In a robot's wrist, three short cross shafts each carry a mitre gear in a greased room and a belt pulley outside it. Each runs in a housing that is put into the wrist's fork from outside. Distances count from the fork's middle plane.

- Fork: outer face at 44, bore 40 mm, four M3 threads on a 49 mm circle, at 45° to the fork's length.
- Shaft: 10 mm. The gear, with a hub of 20 mm, ends at 29 with its shim. The pulley starts at 48.
- Two ball bearings, 10 × 22 × 6 mm, and a lip seal, 10 × 18 × 4 mm, that keeps grease off the belt.
- On one of the three, a bearing of 40 mm bore floats on the housing's outside from 21 to 28.
- Belt pull 57 N. The floating bearing brings up to about 200 N.
- 600 a year, all alike.

A separate housing lets shaft, gear, shim and bearings be built up on the bench and put into the fork as one unit. Everything about it is round, so it is turned from 6061 and drilled.

The bearings stand as far apart as gear and pulley allow, at 29 to 35 and 42 to 48. Between them the bore narrows to 18 mm. That makes the seal's seat and a shoulder for each bearing. The bearing seats are 22.01 mm, since the inner rings are the pressed ones. The inner seat runs on to the end, so the gear's 20 mm hub turns inside it.

The barrel is 39.98 mm across. It slides into the fork, and the 40 mm bearing can float on it. It reaches in to 21 because one of the three must carry that bearing, and a single length saves a second part. A 57 mm flange, 4 mm thick, takes the M3 screws.

The part in FreeCAD (millimetres):

```python
"""Bearing cartridge."""

import math
import FreeCAD as App
import Part
from FreeCAD import Vector


def polar(radius, angle):
    return radius * math.cos(math.radians(angle)), radius * math.sin(math.radians(angle))


def ring(circle, count, start=0):
    return [polar(circle / 2, start + 360 * k / count) for k in range(count)]


def stepped(start, *steps):
    """(radius, z) along steps of (diameter, the z where it ends)."""
    ends = [start, *(z for _, z in steps)]
    return [(d / 2, z) for (d, _), *span in zip(steps, ends, ends[1:]) for z in span]


LEAD_IN = 0.5
SLIP = 0.01
CLEAR = {3: 3.4, 4: 4.5, 5: 5.5, 6: 6.6, 8: 9, 10: 11, 12: 13.5, 16: 18}
FORK_SIDE = 44
CARTRIDGE_D = 40
CARTRIDGE_END = 48
CARTRIDGE_HOLES = ring(49, 4, 45)
CROSS_SEAL = (10, 18, 4)
CARTRIDGE_BORE = [(22 + SLIP, 35), (CROSS_SEAL[1], 42), (22 + SLIP, CARTRIDGE_END)]
CARTRIDGE = (stepped(21, (CARTRIDGE_D - 2 * SLIP, FORK_SIDE), (57, CARTRIDGE_END)), stepped(21, *CARTRIDGE_BORE))


def turned_outline(outside, inside):
    """The closed half section of a turned piece, with a lead-in on each outside corner."""
    corners, out = [Vector(r, z, 0) for r, z in outside + inside[::-1]], []
    for before, p, after in zip(corners[-1:] + corners, corners, corners[1:] + corners[:1]):
        a, b = p - before, after - p
        shortest = min(a.Length, b.Length)
        a.normalize()
        b.normalize()
        if a.cross(b).z > 0.9 and shortest > 3 * LEAD_IN:
            out += [p - a * LEAD_IN, p + b * LEAD_IN]
        else:
            out.append(p)
    return [Vector(p.x, 0, p.y) for p in out]


outline = turned_outline(*CARTRIDGE)
profile = Part.Face(Part.makePolygon(outline + outline[:1]))
piece = profile.revolve(Vector(0, 0, 0), Vector(0, 0, 1), 360)

holes = [
    Part.makeCylinder(CLEAR[3] / 2, CARTRIDGE_END - FORK_SIDE, Vector(x, y, FORK_SIDE))
    for x, y in CARTRIDGE_HOLES
]

result = piece.cut(holes)
Part.show(result)
```
